Three of these gears in each recorder carry power from an 18-tooth pinion to a 28-tooth reel 31.1 mm away, or to a 64-tooth gear on the same reel axis, or through two idlers in a row to a second 28-tooth reel 54.9 mm from the pinion, all of module 0.5 and 20 degrees; an idler swings in and out of mesh from the side. Each turns on a 2 mm post that rises from a shoulder at -0.1 mm to 4.2 mm, heights being taken from the lower face of the lower gears. Two idlers work in a lower plane, from 0 to 1.6 mm, and one in an upper plane, from 2.6 to 4.2 mm, under a fixed floor at 4.4 mm. Tooth force reaches 1.2 N, nobody will oil them, and 300,000 are needed yearly.

To touch both pinion and reel, the idler needs more than 39 teeth: (18 + 2n + 28) x 0.25 must exceed 31.1 mm. With 48 teeth it stands 31 degrees off the line between the axes, so it can swing in from the side. The two in a row to the second reel need more than 43 teeth each: (18 + 4n + 28) x 0.25 must exceed 54.9 mm, and 48 teeth give 59.5 mm.

Acetal runs dry on a steel post, which one idler has, and moulds complete with its teeth. The two that swing turn on acetal posts, and plain acetal wears fast on itself when dry, so the idlers must be moulded in a PTFE-filled grade. The toothed disc is 1.6 mm thick, and a 4.2 mm hub extends it to the post's full 4.2 mm. This length matters. With 0.15 mm of play in the 2.15 mm bore, the rim can tilt by 0.15/4.2 x 12.45 = 0.4 mm. On a bore only 1.6 mm long it would tilt 1.2 mm and touch the other plane, 1 mm away.

The disc sits at one end of the hub, so one mould serves both planes: turned over, the idler runs in the upper one. Its flat face is then 0.2 mm under the floor, so a tilted rim may brush it, and the gate on that face must be trimmed flush.

The model, in FreeCAD:

```python
"""Idler. Its hub spans both planes of gears; turned over, it runs in the upper one.
Here z = 0 is the middle of the hub, 2.1 mm above the lower face of the lower gears."""

from math import acos, cos, degrees, pi, radians, sin, tan
import FreeCAD as App
import Part
from FreeCAD import Vector

WIND_Z, PLAY_Z = (19.6, 21.2), (22.2, 23.8)  # the two planes of gears, as heights above the recorder's underside
MODULE = 0.5
IDLER_N = 48
POST_D = 2


def polar(radius, angle):
    return Vector(radius * cos(radians(angle)), radius * sin(radians(angle)), 0)


def rod(d, z):
    return Part.makeCylinder(d / 2, z[1] - z[0], Vector(0, 0, z[0]))


def gear(teeth, z):
    """Involute teeth of 20 degrees, thinned for backlash, with a tooth on +x."""
    pitch = MODULE * teeth / 2
    base, root, tip = pitch * cos(radians(20)), pitch - 1.25 * MODULE, pitch + 0.9 * MODULE
    involute = lambda r: tan(acos(min(1, base / r))) - acos(min(1, base / r))
    half = lambda r: degrees((pi * MODULE / 2 - 0.1) / (2 * pitch) + involute(pitch) - involute(r))
    edges = []
    last = polar(root, half(root) - 360 / teeth)
    for k in range(teeth):
        rise, fall = [
            [polar(r, 360 * k / teeth + side * half(r)) for r in (root, pitch, tip)] for side in (-1, 1)
        ]
        edges += [
            Part.LineSegment(last, rise[0]).toShape(),
            Part.Arc(rise[0], rise[1], rise[2]).toShape(),
            Part.LineSegment(rise[2], fall[2]).toShape(),
            Part.Arc(fall[2], fall[1], fall[0]).toShape(),
        ]
        last = fall[0]
    face = Part.Face(Part.Wire(edges))
    face.translate(Vector(0, 0, z[0]))
    return face.extrude(Vector(0, 0, z[1] - z[0]))


half = (PLAY_Z[1] - WIND_Z[0]) / 2
result = (
    gear(IDLER_N, (-half, WIND_Z[1] - WIND_Z[0] - half))
    .fuse(rod(4.2, (-half, half)))
    .cut(rod(POST_D + 0.15, (-half, half)))
    .removeSplitter()
)
Part.show(result)
```
